- A loose hand tool, packed with a toy airplane. With it the user draws a new rubber loop through the hollow body, from the tail out through the nose.
- Datum: the front face of the nose.
- The way in is a 9 mm hole at the datum, with a key 1 mm high on one side. The body's open tail end is 357 mm behind.
- The rubber is a loop of flat strip, 2.4 mm wide and 2 mm thick in two layers.
- Pull: up to 3 N by hand.
- The foam walls are soft and must not be torn. The tool must not slip inside.
- 100,000 a year, one in each box.

The tool must reach 357 mm and still leave something to hold, so I make it 400 mm long. With the hook at the tail, 43 mm stands out of the nose.

It is bent from 0.8 mm spring steel 301 wire. The hook is a U with 3.2 mm clear inside, enough for the 2 mm of rubber. It is 4.8 mm high over the wire and passes the hole beside the key. Its point lies parallel to the stem. On the way in the smooth bend leads and slides along the foam. On the way out the point leads, and a wire end cut square has sharp edges that can tear the foam and prick a finger. So both ends are rounded to a 0.4 mm radius, half the wire's thickness. At 3 N with a 4 mm lever the wire sees 12 / 0.05 = 240 MPa, and the hook doesn't open.

The other end is bent into a triangular grip, 24 mm long and 12 mm high. It gives the fingers a hold and can't pass the 9 mm hole.

The part in OpenSCAD (millimetres):

```openscad
// Threading hook. The origin is the corner between stem and hook, on the wire's
// centre line, not the front face of the nose; x runs along the stem to the grip.

$fn = 96;

WIRE_D = 0.8;
WIRE_R = 1.6;
THREADER = 400;
THREADER_HOOK = 4;
THREADER_GRIP = 12;

// Corners of the threading hook, from its point to its finger loop
function threader_points() = [
    [8, THREADER_HOOK], [0, THREADER_HOOK], [0, 0], [THREADER, 0], [THREADER, THREADER_GRIP],
    [THREADER - 2 * THREADER_GRIP, 2 * WIRE_D]
];

points = threader_points();
diameter = WIRE_D;
radius = WIRE_R;

function heading(v) = atan2(v[1], v[0]);
function along(a) = [cos(a), sin(a)];
function left(a) = [-sin(a), cos(a)];

// Each station along the wire is [centre, heading, radius of the section]

// Bend of radius r at corner p, between its neighbours a and b
function bend(a, p, b, r) =
    let (
        start = heading(p - a),
        turn = atan2(cross(p - a, b - p), (p - a) * (b - p)),
        side = sign(turn),
        centre = p - r * tan(abs(turn) / 2) * along(start) + side * r * left(start),
        steps = ceil(abs(turn) / 360 * $fn)
    )
    [for (k = [0:steps])
        let (h = start + turn * k / steps)
        [centre - side * r * left(h), h, diameter / 2]];

// Part of a ball round p, between two latitudes given in steps from its equator
function ball(p, h, from, to) =
    [for (k = [from:to])
        let (t = 360 * k / $fn)
        [p + diameter / 2 * sin(t) * along(h), h, diameter / 2 * cos(t)]];

last = len(points) - 1;
point_heading = heading(points[1] - points[0]);
grip_heading = heading(points[last] - points[last - 1]);

// Half balls round both ends of the wire: the point leads on the way out, and must not tear the foam or prick a finger
point_end = ball(points[0], point_heading, 1 - $fn / 4, 0);
grip_end = ball(points[last], grip_heading, 0, $fn / 4 - 1);

path = concat(
    point_end,
    [for (i = [1:last - 1]) each bend(points[i - 1], points[i], points[i + 1], radius)],
    grip_end
);

// Round wire through all stations, closed by a tip at each end
module wire(stations, first_tip, last_tip) {
    n = $fn;
    rings = len(stations);
    skin = [for (s = stations, j = [0:n - 1])
        let (a = 360 * j / n, c = s[0] + s[2] * cos(a) * left(s[1]))
        [c[0], c[1], s[2] * sin(a)]];
    tips = [for (p = [first_tip, last_tip]) [p[0], p[1], 0]];
    end = (rings - 1) * n;

    polyhedron(
        points = concat(skin, tips),
        faces = concat(
            [for (j = [0:n - 1]) [rings * n, j, (j + 1) % n]],
            [for (i = [0:rings - 2], j = [0:n - 1])
                let (k = (j + 1) % n)
                [i * n + k, i * n + j, (i + 1) * n + j, (i + 1) * n + k]],
            [for (j = [0:n - 1]) [rings * n + 1, end + (j + 1) % n, end + j]]
        ),
        convexity = 6
    );
}

wire(
    path,
    points[0] - diameter / 2 * along(point_heading),
    points[last] + diameter / 2 * along(grip_heading)
);
```
